A slurry pump's shaft passes through an oil chamber with a mechanical seal at each end. This part is the chamber's floor, with slurry below it. Heights count from the bearing housing's lower face, up positive.

- The chamber is an 84 mm bore in that housing, open downward. An 84 × 2.5 mm O-ring lies in a recess round its mouth.
- Four M5 threads in the housing's face lie on a 104 mm circle.
- The lower seal's fixed half sits in a rubber cup, 41 mm across when free and 8 mm high, whose top must be at +5. It must be concentric with the chamber.
- The shaft is 25 mm across.
- The pump casing's bore round this part is 120 mm. The impeller's back vanes turn at −7.
- Slurry presses from below with up to 3 bar.
- It must come off to change the seals.
- 40 a year.

Concentric fits decide this part, so it is turned from a slice of stainless 304 bar, which resists the slurry without paint.

A 5 mm rim covers the O-ring and takes the screws. It leaves 2 mm to the back vanes. At 119.5 mm across it passes into the casing's bore. A 5 mm high spigot, 83.9 mm across, centres the plate in the chamber.

The seal's seat is bored into the spigot, 40 mm across and 8 deep, so the 41 mm cup is pressed in and its top lies level at +5. A chamfer leads it in. Below the cup a 2 mm floor stays, with a 28 mm bore that clears the shaft by 1.5 mm all round.

Slurry pressure pushes the plate against the housing, so four M5 screws are enough. They are countersunk from below, which keeps their heads out of the vanes' way.

The part in CadQuery (millimetres):

```python
"""Seal plate. The oil chamber's floor, with the lower seal's seat. Its underside is z = 0"""

import cadquery as cq

CLEAR = {3: 3.2, 4: 4.5, 5: 5.5, 6: 6.6, 8: 9, 10: 11, 12: 13.5}
SUNK_HEAD = 2.24  # ISO 10642, times the thread
VOLUTE_HEIGHT = 100
VOLUTE_DECK = 23
TOP_BORE = 120
SEAL_SEAT = 40
CUP_DEPTH = 8
CHAMBER_D = 84
CHAMBER_LOW = 87
SEAL_PLATE_T = 5
SEAL_PLATE_PCD = 104


def half_section(*corners):
    """The half section of a round piece from its (diameter, z) corners, to revolve about z."""
    return cq.Workplane("XZ").polyline([(d / 2, z) for d, z in corners]).close()


SPIGOT_PLAY = 0.1

rim, spigot, top = TOP_BORE - 0.5, CHAMBER_D - SPIGOT_PLAY, CHAMBER_LOW - VOLUTE_HEIGHT + VOLUTE_DECK
result = (
    half_section((28, 0), (rim - 2, 0), (rim, 1), (rim, SEAL_PLATE_T), (spigot, SEAL_PLATE_T), (spigot, top - 1), (spigot - 2, top),
                 (SEAL_SEAT + 1.5, top), (SEAL_SEAT, top - 1.5), (SEAL_SEAT, top - CUP_DEPTH), (28, top - CUP_DEPTH))
    .revolve(360, (0, 0, 0), (0, 1, 0))
    .faces("<Z").workplane(origin=(0, 0, 0))
    .polarArray(SEAL_PLATE_PCD / 2, 0, 360, 4)
    .cskHole(CLEAR[5], 2 * 2.5 * SUNK_HEAD, 90)
)
```
